Chips and coolant jets would soon cut the lip seal of this live centre, so a standing part has to shield it.

Zero is the front face of the threaded ring that it rests on, plus toward the work. It is held in the head's mouth, a bore of 50.2 H6 that is 3 mm deep. A 30 mm spindle turns through it at up to 5,000 rpm and must not touch it; the spindle may bend aside by up to 0.1 mm here. The spindle's tip is 53.5 mm ahead of zero, and tools need the last 40 mm clear.

No working load acts on it. It must stay put in use, yet customers have to get it out with ordinary hand tools to reach the seal. We build 2,000 a year and have no press tooling.

With no press tooling I turn it from C45 tube, and cut the press fit and the spindle bore in one chucking so that they run true to each other. It is blackened against rust.

The shield is a narrow gap: a 30.5 mm bore, 4 mm long, leaves 0.25 a side round the spindle, more than the 0.1 it may bend. The outside is held by a land 2 mm long, finished to 50.26 h7, which is 0.01 to 0.06 tight in the mouth. A short lead-in starts it straight.

To get it out again, a groove 1.2 wide runs behind a 48.8 mm lip. The lip is smaller than the mouth, so two thin screwdriver blades can reach in and lever against the head's rim. The front is crowned, and outside 34 mm it slopes away to shed coolant. It ends at 6.2 mm, leaving 47.3 clear to the tip.

The model, in CadQuery:

```python
"""Dust cover."""

from math import radians, tan
import cadquery as cq

MOUTH_D, MOUTH_L = 50.2, 3  # the dust cover's seat
COVER_LIP_D = 48.8  # leaves an open seam inside the head's rim
COVER_EDGE, COVER_CROWN, COVER_R = 1.2, 3.2, 1  # how far edge and crown stand before the head's rim
CROWN_D, COVER_BORE, COVER_SINK = 34, 31.4, 0.5
LAND_L, PRY_W, PRY_D = 2, 1.2, 46  # press fit, and the groove in which two screwdrivers lever the cover out
GAP_D, GAP_L = 30.5, 4  # gap seal round the spindle
COVER_FIT = 0.06
LEAD_L = 1
LEAD_ANGLE = 15


def flare(length, angle):
    """Change of diameter along a cone of this angle a side."""
    return 2 * length * tan(radians(angle))


LEAD = flare(LEAD_L, LEAD_ANGLE)
COVER_D = MOUTH_D + COVER_FIT
COVER_L = MOUTH_L + COVER_CROWN


def section(*corners):
    """Half section through corners (diameter, z), to revolve."""
    return cq.Workplane("XZ").polyline([(d / 2, z) for d, z in corners]).close()


def band(bore, outside, z0, z1):
    """Half section of a plain ring."""
    return section((bore, z0), (outside, z0), (outside, z1), (bore, z1))


# crowned lip
edge = (COVER_LIP_D, MOUTH_L + COVER_EDGE)
cover = (
    section((COVER_BORE, 0), (COVER_LIP_D, 0), edge, (CROWN_D, COVER_L), (COVER_BORE, COVER_L - COVER_SINK))
    .revolve()
    .edges("%CIRCLE").edges(cq.selectors.RadiusNthSelector(-1)).edges(">Z")
    .fillet(COVER_R)
)
# press fit with its lead-in, pry groove and gap seal
land = section(
    (PRY_D, 0), (COVER_D - LEAD / 2, 0), (COVER_D, LEAD_L / 2), (COVER_D, LAND_L), (PRY_D, LAND_L)
).revolve()
cover = (
    cover.union(land)
    .cut(band(PRY_D, COVER_D, LAND_L, LAND_L + PRY_W).revolve())
    .union(band(GAP_D, COVER_BORE, 0, GAP_L).revolve())
)

result = cover
```
